- Yearly need: 40.
- Holds the main bearing of a reticle turning stage in its housing, and keeps particles from the drive away from the mask above.
- Datum: turning axis, top face of the bearing.
- Bearing: 25 x 41 x 8 mm; outer ring from 35.4 to 41 mm across, inner ring up to 30.6 mm, turning.
- Housing: boss 60 mm across, its top 0.2 mm below the datum, with six M3 threads evenly spaced at radius 25.5 mm.
- Hub: 29.5 mm across, turns through the middle at 60° a second.
- Turntable: its hollow, 64 mm across, closes 3.8 mm above the datum and turns.
- Suction draws about 3.7 l/min from below; the air must enter round the hub at 1 m/s or more.
- Load: a 0.4 kg mask set down 100 mm off the axis, which tilts the bearing with 0.4 N·m.

Two jobs meet in one ring: clamp the outer race, and leave a gap small enough for the suction to work.

The bore is 30.1 mm, 0.3 mm clear of the hub all round. That gap has an area of π x 29.8 x 0.3 = 28 mm², so 3.7 l/min enters at about 2 m/s.

The ring is 3 mm thick and leaves 0.8 mm under the turntable. Nothing may stand out above it, so the six M3 screws are countersunk. Underneath, a relief 37 mm across and 0.6 mm deep keeps it off the turning inner ring, and it bears only on the outermost 2 mm of the bearing. Since the boss lies 0.2 mm lower, the screws spring the ring down and it nips the bearing without a shim. The tilt adds only 0.4 / 0.041 = 10 N.

It is turned from 6061 and anodised. The clamping face is cut in one chucking with the bore, so it is square to the hub.

The model, in CadQuery:

```python
"""Bearing retainer."""

import cadquery as cq

CLEAR = {2: 2.4, 2.5: 2.7, 3: 3.4, 4: 4.5, 6: 6.6}
BOSS_D = 60
RELIEF_D = 37
RETAINER_T, RETAINER_R, RETAINER_SCREWS, RETAINER_SINK_D = 3, 25.5, 6, 6.72
SHOULDER_D = 29.5
HUB_GAP, RETAINER_RELIEF = 0.3, 0.6  # the retainer covers the bearing as a gap seal; suction draws air in through the gap at 2 m/s
RETAINER_BORE = SHOULDER_D + 2 * HUB_GAP

relief = cq.Workplane("XY").circle(RELIEF_D / 2).extrude(RETAINER_RELIEF)

retainer = (
    cq.Workplane("XY")
    .circle(BOSS_D / 2)
    .circle(RETAINER_BORE / 2)
    .extrude(RETAINER_T)
    .cut(relief)  # it bears on the outer ring only
    .faces(">Z")
    .workplane(origin=(0, 0, RETAINER_T))
    .polarArray(RETAINER_R, 0, 360, RETAINER_SCREWS)
    .cskHole(CLEAR[3], RETAINER_SINK_D, 90)
)

result = retainer
```
